- Carries the controls at the front of a load mover's battery tray. Datum: middle of the tray's front edge, on the shelf's upper face.
- Tray sides: inner faces 335 to left and right, with M4 screws 13 and 40 back, 20 up.
- The shelf has a cut-out 292 wide and 12.5 deep in its front edge.
- Controls in one row, 20 up: lamps with M10 stems at 98 to each side, a 68 x 28 display 28 to the left, a 22 mm push button 48 to the right. Lamps stand 15 proud, the button 2.5.
- The button cuts the power, so a knock from the front must not reach it.
- Two latches at 226 to each side, on two 3 mm rivets in 3.2 holes, 9 apart, 14.5 up; each pulls up to 500 N.
- The shut hood lies 2 in front. Its opening is 296 wide, narrowing to 270 at 54 up.
- Handled daily, indoors. 300 a year.

Hands and latches would soon rub paint through here, so the panel is 304 stainless, 2 mm thick, cut by laser and folded.

A strip 28 mm high runs across the whole front and carries the latches. Its ends fold back 50 mm along the tray's sides to meet the M4 screws. In the middle the strip steps back 10 mm, which puts the button's face 7.5 mm behind the front, safe from a flat knock.

A 28 mm strip is too low for the display's cut-out with metal around it. So the recessed middle grows into a plate of 280 x 60 mm, from 10 below the shelf's face to 50 above it. It passes down through the shelf's cut-out, and stays under the top of the hood's opening. It ends 4 mm short of the bends on each side, so the strip's six upright bends are only 28 mm long. The two at the ends fold on plain tools. Each step has just 4 mm of flat between its two bends, too little for a plain V die, so it takes a joggle tool.

The latches pull the strip upward. If only its ends were screwed down, 109 mm away, that would make 500 N x 109 mm = 54.5 N m. The ends and the steps would have to take this as twist, where a strip of 28 x 2 mm yields from about 4.5 N m. So the strip has two tongues at each latch, 32 mm to either side of the latch's middle. They pass down through notches in the shelf's front edge, fold back 20 mm under the shelf on plain tools, and are held there by an M4 x 6 screw each, which ends flush with the shelf's upper face. The pull passes up to 15.5 mm in front of the notch's back edge, and bends each tongue with 250 N x 15.5 mm = 3.9 N m. A tongue 25 mm wide would yield from about 3.5 N m, so they are 35 mm wide, which yields from 4.9 N m.

The panel slides in from the front. The tongues have 0.5 mm of play under the shelf, for its paint and tolerances. Their screws take this up, and are tightened before those at the ends. The tray's designer is asked for the four notches, 37 mm wide and 5 mm deep, at 194 and 258 to each side, and for an M4 thread behind each, 13 back.

CAD program (CadQuery, mm):

```python
"""Front panel.

Drawn where it stands in the load mover: the origin is on the floor under the turntable's axis, z points up and the front looks to -y.
The brief's datum is at (0, -568, 64).
"""

import cadquery as cq

CLEAR = {3: 3.4, 4: 4.5, 5: 5.5, 6: 6.6, 8: 9, 10: 11, 12: 13.5}  # clearance holes
RIVET_HOLE = 3.2
TRAY_T = 4
TRAY_X = 335  # inside the side plates
TRAY_FRONT = -568
SHELF_LOW = 60
SHELF_TOP = SHELF_LOW + TRAY_T
SHEET_T = 2
PANEL_H = 28
FASCIA = (280, 54, 114)  # width, lower and upper edge of the recessed middle
PANEL_FLANGE = 50
RECESS_X = 146
RECESS_Y = -558
PANEL_SCREW_Y = (-555, -528)
PANEL_SCREW_Z = 84
PANEL_ROW = 84  # height of lamps, display and button
LAMP_X = 98
LAMP_HOLE = 10.5
DISPLAY_X = -28
DISPLAY_HOLE = (68, 28)
BUTTON_X = 48
BUTTON_HOLE = 22.4
LATCH_X = 226
LATCH_REACH = 18.5  # from the lever's pivot to the hook
LATCH_HOLES = (8, 9)
CATCH_Z = 89
LATCH_Z = CATCH_Z - LATCH_REACH
TONGUE = (35, 20)  # width, and length under the shelf
TONGUE_OFF = 32  # to either side of the latch's middle
TONGUE_PLAY = 0.5  # under the shelf; the screw takes it up
BOTH = (-1, 1)


def folded(outside, t):
    """Section of a sheet along the points of its outer face; the metal lies to the left, and bends have an inner radius of t."""
    points = [cq.Vector(*p) for p in outside]
    ways = [(b - a).normalized() for a, b in zip(points, points[1:])]
    lefts = [cq.Vector(-w.y, w.x) for w in ways]
    mitres = [lefts[0], *((a + b) * (1 / (1 + a.dot(b))) for a, b in zip(lefts, lefts[1:])), lefts[-1]]
    inside = [p + m * t for p, m in zip(points, mitres)]
    section = cq.Sketch().polygon([*points, *inside[::-1], points[0]])
    for k in range(1, len(points) - 1):
        tight, wide = (inside[k], points[k]) if ways[k - 1].cross(ways[k]).z > 0 else (points[k], inside[k])
        for corner, radius in ((tight, t), (wide, 2 * t)):
            nearest = cq.selectors.NearestToPointSelector(corner.toTuple())
            section = section.reset().vertices(nearest).fillet(radius)
    return section.reset()


def span(low, high):
    """Middle and length."""
    return (low + high) / 2, high - low


PANEL_SECTION = [(-TRAY_X, TRAY_FRONT + PANEL_FLANGE), (-TRAY_X, TRAY_FRONT), (-RECESS_X, TRAY_FRONT), (-RECESS_X, RECESS_Y), (RECESS_X, RECESS_Y), (RECESS_X, TRAY_FRONT), (TRAY_X, TRAY_FRONT), (TRAY_X, TRAY_FRONT + PANEL_FLANGE)]
LATCH_RIVET_X = [s * LATCH_X + k * LATCH_HOLES[1] / 2 for s in BOTH for k in BOTH]
LATCH_RIVET_Z = LATCH_Z + LATCH_HOLES[0]
TONGUE_X = [s * LATCH_X + k * TONGUE_OFF for s in BOTH for k in BOTH]
TONGUE_LOW = SHELF_LOW - TONGUE_PLAY - SHEET_T
TONGUE_SECTION = [(TRAY_FRONT, SHELF_TOP), (TRAY_FRONT, TONGUE_LOW), (TRAY_FRONT + TONGUE[1], TONGUE_LOW)]


def facing_front(y):
    """A sketch plane at y, with x across and the height upward."""
    return cq.Workplane("XZ", origin=(0, y, 0))


middle, height = span(*FASCIA[1:])
panel = (
    cq.Workplane("XY", origin=(0, 0, SHELF_TOP))
    .placeSketch(folded(PANEL_SECTION, SHEET_T))
    .extrude(PANEL_H)
)

# tongues that hold the latches' pull
tongue = folded(TONGUE_SECTION, SHEET_T)
for x in TONGUE_X:
    panel = panel.union(
        cq.Workplane("YZ", origin=(x, 0, 0)).placeSketch(tongue).extrude(TONGUE[0] / 2, both=True)
    )
panel = panel.cut(
    cq.Workplane("XY", origin=(0, 0, TONGUE_LOW))
    .pushPoints([(x, PANEL_SCREW_Y[0]) for x in TONGUE_X])
    .circle(CLEAR[4] / 2)
    .extrude(SHEET_T)
)

fascia = (
    facing_front(RECESS_Y)
    .moveTo(0, middle)
    .rect(FASCIA[0], height)
    .extrude(-SHEET_T)
    .edges("|Y")
    .fillet(3)
)
openings = (
    facing_front(RECESS_Y)
    .pushPoints([(-LAMP_X, PANEL_ROW), (LAMP_X, PANEL_ROW)])
    .circle(LAMP_HOLE / 2)
    .moveTo(DISPLAY_X, PANEL_ROW)
    .rect(*DISPLAY_HOLE)
    .moveTo(BUTTON_X, PANEL_ROW)
    .circle(BUTTON_HOLE / 2)
    .extrude(-SHEET_T)
)
rivet_holes = (
    facing_front(TRAY_FRONT)
    .pushPoints([(x, LATCH_RIVET_Z) for x in LATCH_RIVET_X])
    .circle(RIVET_HOLE / 2)
    .extrude(-SHEET_T)
)
panel = panel.union(fascia).cut(openings).cut(rivet_holes)

for x in (-TRAY_X, TRAY_X - SHEET_T):
    panel = panel.cut(
        cq.Workplane("YZ", origin=(x, 0, 0))
        .pushPoints([(y, PANEL_SCREW_Z) for y in PANEL_SCREW_Y])
        .circle(CLEAR[4] / 2)
        .extrude(SHEET_T)
    )

result = panel
```
